A lift-off turntable carries 5 kg of test tubes under a dripping outlet. Heights are from its foot, in mm.
- It turns on a fixed spindle: a lower journal of radius 23.8 to 24.0, tapering 1°, up to z 9; a socket of radius 15.55 from z 57 to 64; and a thrust washer, radius 13.2 to 14.9, with its top at z 58.
- Waste lands up to 12 off the axis and must reach a funnel of radius 13.4 inside that socket.
- A rubber roller of 12, axis at radius 145.8, presses with 9 N from z −3 to 16.5 and drives it. With the bowl off, its spring draws it 1.5 further in.
- Inside lie a ring, 258 across, standing at z 10.5, and two plates 275 across with tops at z 42 and 75 and bores of 57.4 and 52. The upper plate's rim stands on the lower plate by a skirt. Notches key both to the bowl, so that their holes line up. The upper plate lifts with up to 15 N at each of four points, and must come out by hand.
- The outer edge of the foot may sink 3 at most.
- Room: radius 160, z 82.
- Buffers, dilute acid, alcohol. 2,500 a year.

Polypropylene stands the spills, and its give suits snap hooks. The bowl is moulded with 2.5 mm walls, 285 mm across the rim and 78 mm high.

The wall has 1.7° of draft, but its lowest 18 mm, where the roller runs, has only 0.6°, so that the rubber bears along its length. A chamfer at the foot pushes the roller aside if the bowl is set down on it. It is 2.2 mm wide and starts 0.6 mm inside the roller's reach with the bowl off. At 1.7 mm it would start only 0.1 mm inside, and a bowl moulded 0.3% large would stand on the rubber. The foot's edge is 0.4 mm wide, which leaves no room for a wider chamfer. Even so, such a bowl has only 0.2 mm to spare, and nothing centres it so closely yet: the foot meets the roller at z 16.5, and the lower journal ends at z 9. So the roller must also be drawn back by hand as the bowl goes on.

Five kilograms would cone a plain floor. Twenty-four spokes and four rings, nearly 8 mm deep, stiffen it from below. I estimate 0.6 mm of sinking at the foot and twice that overnight, to be tested.

The centre cup, 50 mm across, narrows to a throat with a drip lip that ends inside the spindle's socket, just above the funnel.

Thin ribs seat the two plates, the upper one only at the hub. Four of them end in hooks that overlap the upper plate by 2 mm; a thumb bends the wall out to free it. The hooks' notches are turned after moulding. The hooks' ribs are 3.2 mm thick at the floor, more than the wall behind them, and will leave shallow sinks in the roller's track; the sprung rubber rides over them.

The part in CadQuery (millimetres):

```python
"""Bowl."""

import math
import cadquery as cq


def tan(degrees):
    return math.tan(math.radians(degrees))


BOWL_HEIGHT = 78
BOWL_FOOT_R = 139.5
BOWL_DRAFT = 1.7
BAND_R, BAND_HEIGHT = 142.5, 5
BOWL_WALL, FLOOR_Z = 2.5, 8
FLOOR_RIBS, FLOOR_RINGS, FLOOR_RIB, FLOOR_RIB_Z = 24, (33, 42, 55, 75), 1.8, 0.3  # under a full rack the foot sinks 0.6, and twice that overnight
TRACK_HEIGHT, TRACK_DRAFT = 18, 0.6  # the roller's track stands nearly upright, so that the rubber bears all along it
TRACK_R = BOWL_FOOT_R + TRACK_HEIGHT * tan(BOWL_DRAFT)
FOOT_CHAMFER = (2.2, 3)  # pushes the roller aside if it isn't drawn back as the bowl goes on; wide enough for a bowl moulded 0.3% large
CUP_R, CUP_TOP, THROAT_R, FUNNEL_DEPTH = 25, 76, 13, 10
HUB_WALL, HUB_DRAFT, THROAT_LENGTH = 2.2, 1, 8
LIP_D, LIP = 25, 1.5  # the throat's drip lip, which is left when the gate is drilled out
HOOK_ANGLE, HOOK_R, HOOK_WIDTH, HOOK_LAND = 87.5, 135.5, 2, 0.6  # four hooks hold the guide down, with up to 15 N each in a full rack; a thumb bends the wall out to free it
HOOK_ANGLES = [HOOK_ANGLE + a for a in range(0, 360, 90)]
NUB_ANGLES, NUB_TOP = (HOOK_ANGLE, HOOK_ANGLE + 175), 75.5
NUB_ROOT, SEAT_ROOTS = 2.6, (2, 1.5)  # the ribs' widths at the floor; those at the wall are thin, to leave little sink in the roller's track, but the hooks' ribs are 3.2
GUIDE_TOP = 75
PLATE = 3
GUIDE_R = 137.5
HOLDER_TOP = 42
HOOK_NOTCH_Z, HOOK_NOTCH_R = (HOLDER_TOP - 0.5, GUIDE_TOP + 0.3), GUIDE_R + 0.3  # each hook is the top of a rib, which is notched for the guide
GUIDE_SEAT_R, HOLDER_SEAT_R, HOLDER_KEY_R = 28, (30.5, 130), 134  # the holder's seats are at the hub and at the wall
SEAT_ANGLES = [HOOK_ANGLE + a for a in (0, 35, 90, 135, 180, 225, 270, 315)]  # one is out of step and keys the holder


def turned(points, cove=0):
    """A round piece, from its section's (radius, z) corners, anticlockwise; cove rounds the inside ones."""
    section = cq.Sketch().polygon([*points, points[0]])
    if cove:
        ring = [cq.Vector(*p) for p in points]
        for before, at, after in zip(ring[-1:] + ring[:-1], ring, ring[1:] + ring[:1]):
            a, b = at - before, after - at
            if a.cross(b).z < 0 and a.getAngle(b) > math.radians(40):
                section.vertices(cq.selectors.NearestToPointSelector(at.toTuple())).fillet(cove).reset()
    return cq.Workplane("XZ").placeSketch(section).revolve(360, (0, 0, 0), (0, 1, 0))


def wall_r(z):
    return BOWL_FOOT_R + z * tan(BOWL_DRAFT)


def hub_r(z):
    return CUP_R + (CUP_TOP - z) * tan(HUB_DRAFT)


def bowl_section():
    top, floor, band = BOWL_HEIGHT, FLOOR_Z + BOWL_WALL, BOWL_HEIGHT - BAND_HEIGHT
    throat, seat, step = CUP_TOP - FUNNEL_DEPTH, CUP_TOP - FUNNEL_DEPTH - THROAT_LENGTH, CUP_TOP - 5
    track = TRACK_R - (TRACK_HEIGHT - FOOT_CHAMFER[1]) * tan(TRACK_DRAFT)
    return [(hub_r(0) - HUB_WALL + 0.5, 0), (hub_r(0) - 0.3, 0), (hub_r(0), FLOOR_Z), (BOWL_FOOT_R - BOWL_WALL, FLOOR_Z), (BOWL_FOOT_R - BOWL_WALL + 0.25, 0),
            (track - FOOT_CHAMFER[0], 0), (track, FOOT_CHAMFER[1]), (TRACK_R, TRACK_HEIGHT), (wall_r(band), band), (BAND_R - 0.1, band), (BAND_R, top - 0.6), (BAND_R - 0.6, top), (wall_r(top) - BOWL_WALL + 0.4, top),
            (wall_r(top - 0.4) - BOWL_WALL, top - 0.4), (wall_r(floor + 1.5) - BOWL_WALL, floor + 1.5), (wall_r(floor) - BOWL_WALL - 1.5, floor),
            (hub_r(floor) + 1.5, floor), (hub_r(floor + 1.5), floor + 1.5), (CUP_R, CUP_TOP), (CUP_R - 1.6, CUP_TOP), (THROAT_R + 0.1, throat), (LIP_D / 2, seat + LIP), (LIP_D / 2, seat),
            (THROAT_R + 2.3, seat), (THROAT_R + 2.4, throat - 0.8), (hub_r(step) - HUB_WALL - 1.3, step), (hub_r(step) - HUB_WALL, step), (hub_r(0.5) - HUB_WALL, 0.5)]


def bowl_moulding():
    floor = FLOOR_Z + BOWL_WALL

    def rib(radii, angle, top, root):
        lean = (top - floor) * tan(0.5)
        return (
            cq.Workplane("XY", origin=(0, 0, floor))
            .moveTo(sum(radii) / 2, 0)
            .rect(radii[1] - radii[0] + 2 * lean, root)
            .extrude(top - floor, taper=0.5)
            .rotate((0, 0, 0), (0, 0, 1), angle)
        )

    ribs = cq.Workplane("XY")
    for angle in SEAT_ANGLES:
        if angle not in HOOK_ANGLES:
            ribs = ribs.union(rib((HOLDER_KEY_R, BAND_R), angle, HOLDER_TOP - 1, SEAT_ROOTS[0]))
        ribs = ribs.union(rib((HOLDER_SEAT_R[1], BAND_R), angle, HOLDER_TOP - PLATE, SEAT_ROOTS[1]))
    for angle in (*NUB_ANGLES, HOOK_ANGLE + 90, HOOK_ANGLE - 90):
        ribs = ribs.union(rib((CUP_R - 3, GUIDE_SEAT_R), angle, GUIDE_TOP - PLATE, SEAT_ROOTS[0]))
        ribs = ribs.union(rib((CUP_R - 3, HOLDER_SEAT_R[0]), angle, HOLDER_TOP - PLATE, SEAT_ROOTS[1]))
    for angle in NUB_ANGLES:
        ribs = ribs.union(rib((CUP_R - 3, CUP_R + 1.8), angle, NUB_TOP, NUB_ROOT))
    for angle in HOOK_ANGLES:
        ribs = ribs.union(rib((HOOK_R, BAND_R), angle, BOWL_HEIGHT, HOOK_WIDTH + 2 * (BOWL_HEIGHT - floor) * tan(0.5)))
    ribs = ribs.intersect(turned([(hub_r(0) - 1, 0), (wall_r(0) - 1, 0), (wall_r(BOWL_HEIGHT) - 1, BOWL_HEIGHT), (CUP_R - 1, BOWL_HEIGHT)]))
    nose, ramp = HOOK_NOTCH_Z[1] + HOOK_LAND, BOWL_HEIGHT - HOOK_NOTCH_Z[1] - HOOK_LAND  # the hooks' lead-in
    ribs = ribs.cut(turned([(HOOK_R - 1, nose - 1), (HOOK_R + ramp + 1, BOWL_HEIGHT + 1), (HOOK_R - 1, BOWL_HEIGHT + 1)]))

    # spokes under the floor, which end short of the foot's chamfer, and rings that keep it from coning
    spokes = (
        cq.Workplane("XY", origin=(0, 0, FLOOR_Z))
        .polarArray((hub_r(0) + BOWL_FOOT_R) / 2 - 1.25, 0, 360, FLOOR_RIBS)
        .rect(BOWL_FOOT_R - hub_r(0) - 1.5, FLOOR_RIB)
        .extrude(FLOOR_RIB_Z - FLOOR_Z, taper=0.6)
    )
    bowl = turned(bowl_section(), 0.6).union(ribs).union(spokes)
    root, tip = FLOOR_RIB / 2, FLOOR_RIB / 2 - (FLOOR_Z - FLOOR_RIB_Z) * tan(0.6)
    for radius in FLOOR_RINGS:
        bowl = bowl.union(turned([(radius - root, FLOOR_Z), (radius - tip, FLOOR_RIB_Z), (radius + tip, FLOOR_RIB_Z), (radius + root, FLOOR_Z)]))
    return bowl


low, high = HOOK_NOTCH_Z
result = bowl_moulding().cut(turned([(HOOK_R - 1, low), (HOOK_NOTCH_R, low), (HOOK_NOTCH_R, high), (HOOK_R - 1, high)]))
```
